A soil-sampling rover works in fine, abrasive dust, and the joint between its flat deck and the open top of its body must keep that dust from the electronics. The deck measures 354 x 350 mm. It rests on side panels and a front wall 12 mm thick and on a rear wall 6 mm thick, all flush with its edge. M3 screws hold it. From a datum on the centreline, 180 mm behind the front edge, they stand at x ±37.5, ±57, ±101 and ±145 at y ±169, and y ±40 and ±88 at both end walls, at x 174 and -171. Each passes a spacer ring 4.5 mm across that holds the deck 1 mm above the walls. One more screw head, under 7 mm across, hangs below the deck at x 174, y 0. Three are needed a year.

The joint must stay closed round the whole rim, yet open again for service, so I use soft foam and no sealant. The spacer rings fix the gap at 1 mm. Sheet of 1.5 mm is then squeezed by a third, whatever the screws' torque.

The gasket is cut flat from sheet with a blade, as one closed frame without a joint that could leak. Its band is 12 mm wide all round, which covers the side panels and front wall fully. Over the 6 mm rear wall half of it overhangs inward, where nothing is in its way.

The 24 screw holes are 4.5 mm, so that the foam fits closely round the rings. A 7 mm hole clears the extra screw head. The thinnest places are at the rear wall's four screws, where only 0.75 mm of foam is left outside the hole; there the ring itself closes most of the gap.

The part in CadQuery (millimetres):

```python
"""Deck gasket."""

import cadquery as cq

HALF_LENGTH = 168
HALF_WIDTH = 175
FRONT_T = 12
REAR_T = 6
PANEL_T = 12
GASKET_FREE, DECK_SPACER = 1.5, (3.2, 4.5)  # the foam is squeezed by a third, down to the spacers
NOSE_X = HALF_LENGTH + FRONT_T
GRID_PITCH = 44
GRID_START = 13
GRID_NODES = [GRID_START + i * GRID_PITCH for i in range(4)]
DECK_SCREW_Y = 169
END_DECK_SCREW_Y = (40, 88)
HANDLE_LENGTH = 84
HANDLE_POST = 9
HANDLE_SCREW_X = (HANDLE_LENGTH - HANDLE_POST) / 2
BOX_SCREWS, BOX_SCREW_ROOM = [(113, -13), (113, 13), (174, 0)], 7
BOTH = (1, -1)


def outline(radius, inset=0):
    """The deck's plate drawn in by inset, with its corners rounded."""
    x0, x1 = -HALF_LENGTH - REAR_T, NOSE_X
    return (
        cq.Workplane("XY", origin=((x0 + x1) / 2, 0, 0))
        .rect(x1 - x0 - 2 * inset, 2 * (HALF_WIDTH - inset))
        .extrude(GASKET_FREE)
        .edges("|Z")
        .fillet(radius)
    )


DECK_SCREWS = (
    [(i * x, j * DECK_SCREW_Y) for j in BOTH for i in BOTH for x in GRID_NODES[1:]]
    + [(x, j * y) for x in (HALF_LENGTH + FRONT_T / 2, -HALF_LENGTH - REAR_T / 2) for j in BOTH for y in END_DECK_SCREW_Y]
)
HANDLE_SCREWS = [(i * HANDLE_SCREW_X, j * DECK_SCREW_Y) for j in BOTH for i in BOTH]

result = (
    outline(1)
    .cut(outline(2, PANEL_T))
    .faces(">Z")
    .workplane(origin=(0, 0, GASKET_FREE))
    .pushPoints(DECK_SCREWS + HANDLE_SCREWS)
    .hole(DECK_SPACER[1])
    .faces(">Z")
    .workplane(origin=(0, 0, GASKET_FREE))
    .pushPoints(BOX_SCREWS[-1:])
    .hole(BOX_SCREW_ROOM)
)
```
